- Main housing of a plug-in sensor module, held on a school cart's deck; pupils pull it out by hand.
- Datum: the deck socket's axis at deck level; x rearward, z up. The deck ends at x = 7.5, but beyond y = -6.75 it runs on; the inside corner there has a 1 mm radius.
- Socket: hexagon 8 mm across flats at mid-depth, two flats facing along y, widening 0.5° a side to each face, 11 mm deep; countersunk to 12 mm, 0.8 mm deep, lower mouth chamfered 0.5 mm.
- Circuit board 21.4 x 29.4 x 0.8 mm, upright, front face at x = 3.8, centred at z = 17.4. A battery stack 4.5 mm thick sits on that face, from y = -2.3 to 7.7 and z = 8 to 28, and needs 0.5 mm to swell; the socket for its plug stands beside it, from y = -9.1 to -4.1.
- Charging socket faces -y at z = 9.3; its plug pushes with 35 N.
- A lid closes the housing at x = 7. Its two hooks, 4 mm wide, catch at x = 1, z = 17.
- The lid's two hollow fingers are open at x = 8.7, from z = -5 upward, 3 to 7 mm either side of y = 0; light must stay out. They hold the small boards of a light barrier, emitter on the -y side and receivers on the +y side, astride a wheel in the plane y = 0.
- Knock: 20 N along x or y at z = 31.
- 2,000 a year.

The housing and its plug are one ABS injection moulding, so the knock passes no joint.

The peg is 7.94 mm across flats and fills the socket's depth. Two slots free a 1 mm spring leg on each side and leave a stiff middle, which alone sees about 16 MPa from 20 x 31 N mm along x and 32 MPa along y. The legs' catches must spring in 0.55 mm over 8.35 mm: 1.5 x 1 x 0.55 / 8.35² = 1.2% strain. Their 45° ramps pull the flange onto the deck and let go at about 10 N.

Above it stands a tub with 1.2 mm walls and a 2 mm floor, tied by two gussets to the wall opposite the lid. That wall's inner face lies 5.1 mm from the board, which leaves the battery 0.6 mm. Four ribs back the board, and its edge stands 0.1 mm from the side wall, which takes the plug's push.

Two skirts hang from the floor and shut the fingers' roots. Windows in the side walls take the hooks and let them be pressed free.

The model, in CadQuery:

```python
"""Case. Its back is the wall at -x, opposite the lid; its flat front is the wall at -y."""

import math
import cadquery as cq

BODY_H = 11
FINE_DRAFT = 0.5
HEX_AF = 8
SINK_D = 12
SINK_DEPTH = 0.8
SOCKET_CHAMFER = 0.5  # round each socket's lower mouth, where a peg's catches bear
SEAM_X = 7
CASE_DEPTH = 9.5
MODULE_W = 24
MODULE_H = 33
MODULE_R = 2.3
FACE_R = 0.3
BACK_X = SEAM_X - CASE_DEPTH
FLANGE_D, FLANGE_T, FLANGE_RISE, NECK_W = 12.3, 0.5, 0.8, 8
MODULE_MID = FLANGE_T + MODULE_H / 2
SHELL, FLOOR, THIN, PLAY, LEAD_IN = 1.2, 2, 1.1, 0.1, 0.5  # outer wall, the wall that carries the peg, inner walls, room between mouldings, chamfers
ROOM_Y, ROOM_Z = MODULE_W / 2 - SHELL, (MODULE_H - SHELL - FLOOR) / 2
ROOM_MID = FLANGE_T + FLOOR + ROOM_Z
PEG_L, PEG_PLAY, PEG_LEG_T, PEG_SLOT_W, PEG_SOLID = 12.8, 0.06, 1, 1, 2.5  # the peg fills its socket's whole depth; two slots free a spring leg on each side
PEG_AF = HEX_AF - PEG_PLAY
PEG_SLOT_Y = PEG_AF / 2 - PEG_LEG_T - PEG_SLOT_W / 2
CATCH_W, CATCH_PROUD, CATCH_LAND, CATCH_PRELOAD = 3, 0.55, 0.2, 0.15  # 45 degree ramps draw the flange onto the deck; 1.2% strain, about 10 N to pull out
HOOK_W = 4
HOOK_CATCH = 6
HOOK_L = 7.4
HOOK_WINDOW_X = (SEAM_X - HOOK_L - 2 * PLAY, SEAM_X - HOOK_CATCH + PLAY)
HOOK_WINDOW_Z = (MODULE_MID - HOOK_W / 2 - 2 * PLAY, MODULE_MID + HOOK_W / 2 + 2 * PLAY)
POST_Y, POST_W, POST_H = 8.5, 1.1, 1.3  # the board lies between four ribs and the lid's four posts
LEDGE_W, LEDGE_TOP = 0.9, 14  # the wall at -y is thickened by the port, to bridge it and to back the board there
GUSSET_Y, GUSSET_L, GUSSET_H = 2.4, 4.6, 4.6  # two gussets tie the floor over the peg to the back wall
BOARD_X = 3.8
BOARD_T = 0.8
BOARD_TOP = BOARD_X + BOARD_T
USB_MOUTH_H = 1.85
USB_SHEET = 0.3
USB_FLARE = 0.25
USB_H = USB_MOUTH_H + 2 * USB_SHEET
USB_AT = (-9.1, -7.7)
USB_NOTCH_W, USB_NOTCH_R = 8.4, 1.8
USB_Z = MODULE_MID + USB_AT[1]
NEAR_SIDE, FAR_SIDE = -1, 1  # the emitter's side and the receivers'
FINGER_Z = -1.95
FINGER_H = 6.1
FINGER_WALL = 0.9
FINGER_BOTTOM = FINGER_Z - FINGER_H / 2
FORK_X = 8.7
SKIRT_X = FORK_X - FINGER_WALL
CHIPS = {NEAR_SIDE: (1, 0.5, 0.45), FAR_SIDE: (1.6, 0.8, 0.8)}  # standard chip packages: emitter 0402
LENS_Y, LENS_GAP, CARD_GAP = 4.15, 0.2, 0.15  # from the wheel's plane to the chips' faces; their room to the inner wall, and the boards' to the other walls
CARD_Y = {side: LENS_Y + CHIPS[side][2] for side in CHIPS}  # to each small board's inner face
FINGER_YS = {side: (LENS_Y - LENS_GAP - FINGER_WALL, CARD_Y[side] + BOARD_T + CARD_GAP + FINGER_WALL) for side in CHIPS}
FENCE_AT, FENCE_L, FENCE_H = (-3.25, 4.5), 11, 4.3  # a rib of the case between cell and socket


def hexagon(across_flats, z=0):
    return cq.Workplane("XY", origin=(0, 0, z)).polygon(6, across_flats / math.cos(math.radians(30)))


def across_x(x, z=MODULE_MID):
    """A workplane square to the module's line of draw: its x is the module's y, its y is up."""
    return cq.Workplane("YZ", origin=(x, 0, z))


def shell_form(depth, inset=0, floor=0):
    """Case or lid from the seam to depth, less floor below and inset elsewhere: a flat front, and every other edge rounded."""
    front = -MODULE_W / 2 + inset
    off_seam = lambda edge: abs(edge.Center().x - SEAM_X)
    lean = math.copysign(math.tan(math.radians(FINE_DRAFT)), depth) if inset else 0
    run = 2 * CASE_DEPTH
    before_front = (
        cq.Workplane("XY", origin=(SEAM_X, front, 0))
        .polyline([(-run, -run * lean), (run, run * lean), (run, -MODULE_W), (-run, -MODULE_W)])
        .close()
        .extrude(2 * MODULE_H, both=True)
    )
    return (
        across_x(SEAM_X)
        .center(-SHELL / 2, (floor - inset) / 2)
        .rect(MODULE_W - 2 * inset + SHELL, MODULE_H - inset - floor)
        .extrude(depth - math.copysign(inset, depth), taper=FINE_DRAFT)
        .edges()
        .filter(lambda e: off_seam(e) > PLAY and e.Center().y > front)
        .fillet(MODULE_R - inset)
        .cut(before_front)
        .faces("<Y")
        .edges()
        .filter(lambda e: off_seam(e) > PLAY / 2)
        .fillet(FACE_R)
    )


def hex_peg():
    """The peg that plugs into a deck socket, with the flange that seats on the deck. Its stiff middle takes the knocks, and two spring legs catch under the socket."""
    taper = BODY_H * math.tan(math.radians(FINE_DRAFT))
    flat, crest = PEG_AF / 2, HEX_AF / 2 + CATCH_PROUD
    ramp = lambda y: (y, -BODY_H + SOCKET_CHAMFER + CATCH_PRELOAD - (y - (HEX_AF + taper) / 2))
    root = hexagon(PEG_AF + taper).extrude(-BODY_H / 2, taper=FINE_DRAFT)
    tip = hexagon(PEG_AF, -PEG_L).extrude(PEG_L - BODY_H / 2).faces("<Z").chamfer(LEAD_IN)
    catches = (
        cq.Workplane("YZ")
        .polyline([ramp(flat), (flat, LEAD_IN - PEG_L), (crest, ramp(crest)[1] - CATCH_LAND), ramp(crest)])
        .close()
        .extrude(CATCH_W / 2, both=True)
        .mirror("XZ", union=True)
    )
    slots = (
        cq.Workplane("YZ")
        .pushPoints([(way * PEG_SLOT_Y, -PEG_SOLID - PEG_L / 2) for way in (-1, 1)])
        .slot2D(PEG_L, PEG_SLOT_W, 90)
        .extrude(HEX_AF / 2, both=True, taper=-FINE_DRAFT)
    )
    flange = (  # a cone below, which lies in the socket's countersink, and a low cone on top
        cq.Workplane("XZ")
        .polyline([
            (0, -SINK_DEPTH), (HEX_AF / 2 - 5 * PLAY, -SINK_DEPTH), (SINK_D / 2 - 2 * PLAY, 0), (FLANGE_D / 2, 0), (FLANGE_D / 2, FLANGE_T),
            (-BACK_X, FLANGE_T + FLANGE_RISE), (0, FLANGE_T + FLANGE_RISE),
        ])
        .close()
        .revolve(360, (0, 0, 0), (0, 1, 0))
    )
    neck = (  # a neck joins the flange to the case's back
        across_x(0, FLANGE_T)
        .center(0, (MODULE_R + FACE_R) / 2)
        .rect(NECK_W, MODULE_R + FACE_R)
        .extrude(BACK_X, taper=FINE_DRAFT)
    )
    return root.union(tip).union(catches).cut(slots).union(flange).union(neck)


def finger_plan(side, x, bottom, top):
    """A rectangle across one finger, at x"""
    inner, outer = FINGER_YS[side]
    return across_x(x, (bottom + top) / 2).center(side * (inner + outer) / 2, 0).rect(outer - inner, top - bottom)


def skirt(side):
    """A tongue of the case's floor, with the skirt that shuts one finger's root against light and dirt"""
    tongue = finger_plan(side, FORK_X - PLAY / 2, FLANGE_T, FLANGE_T + FLOOR).extrude(SEAM_X - FACE_R - FORK_X)
    return (
        finger_plan(side, SKIRT_X, FINGER_BOTTOM, FLANGE_T)
        .extrude(FORK_X - SKIRT_X - PLAY / 2)
        .edges("|Z and <X")
        .edges(">Y" if side > 0 else "<Y")
        .chamfer(LEAD_IN)
        .union(tongue)
    )


def usb_notch():
    """The opening for the Micro-B receptacle, across the seam."""
    low, high = BOARD_TOP - USB_FLARE - 2 * PLAY, BOARD_TOP + USB_H + USB_FLARE + 2 * PLAY
    return (
        cq.Workplane("XY")
        .box(high - low, 2 * (SHELL + 2 * PLAY), USB_NOTCH_W, centered=(False, True, True))
        .edges("|Y and <X")
        .fillet(USB_NOTCH_R)
        .translate((low, -MODULE_W / 2, USB_Z))
    )


outside, inside, peg, notch = shell_form(-CASE_DEPTH), shell_form(-CASE_DEPTH, SHELL, FLOOR), hex_peg(), usb_notch()
back = BACK_X + SHELL

case = outside.union(peg).cut(inside)
mouth = case.faces(">X").val().innerWires()[0]
case = case.newObject(mouth.Edges()).chamfer(FACE_R)  # leads board, hooks and lips in
for side in (NEAR_SIDE, FAR_SIDE):
    case = case.union(skirt(side))

# ribs and ledge narrow from the back wall to the board
rib_l = BOARD_X + PLAY - back
spread = 2 * rib_l * math.tan(math.radians(FINE_DRAFT))
ribs = (  # ribs behind the board
    across_x(back - PLAY, ROOM_MID)
    .rarray(2 * POST_Y, 2 * ROOM_Z - POST_H + 2 * PLAY, 2, 2)
    .rect(POST_W + spread, POST_H + 2 * PLAY + spread)
    .extrude(rib_l, taper=FINE_DRAFT)
)
ledge_w, ledge_h = LEDGE_W + PLAY, LEDGE_TOP - FLANGE_T - FLOOR + PLAY
ledge = (
    across_x(back - PLAY, LEDGE_TOP)
    .center(LEDGE_W - ROOM_Y - ledge_w / 2, -ledge_h / 2)
    .rect(ledge_w + spread, ledge_h + spread)
    .extrude(rib_l, taper=FINE_DRAFT)
)
case = case.union(ribs).union(ledge)

for y in (-GUSSET_Y, GUSSET_Y):
    gusset = (
        cq.Workplane("XZ", origin=(back - PLAY, y, FLANGE_T + FLOOR - PLAY))
        .polyline([(0, 0), (GUSSET_L, 0), (0, GUSSET_H)])
        .close()
        .extrude(THIN / 2, both=True)
    )
    case = case.union(gusset)

fence = (  # keeps the cell off its socket
    across_x(back)
    .center(*FENCE_AT)
    .rect(THIN, FENCE_L)
    .extrude(FENCE_H, taper=FINE_DRAFT)
    .faces(">X")
    .edges()
    .fillet(FACE_R)
)
case = case.union(fence).cut(notch)

(x0, x1), (z0, z1) = HOOK_WINDOW_X, HOOK_WINDOW_Z
for side in (-1, 1):  # windows for the lid's hooks
    window = (
        cq.Workplane("XY")
        .box(x1 - x0, 2 * (SHELL + FACE_R), z1 - z0, centered=(False, True, False))
        .translate((x0, side * MODULE_W / 2, z0))
    )
    case = case.cut(window)

result = case
```
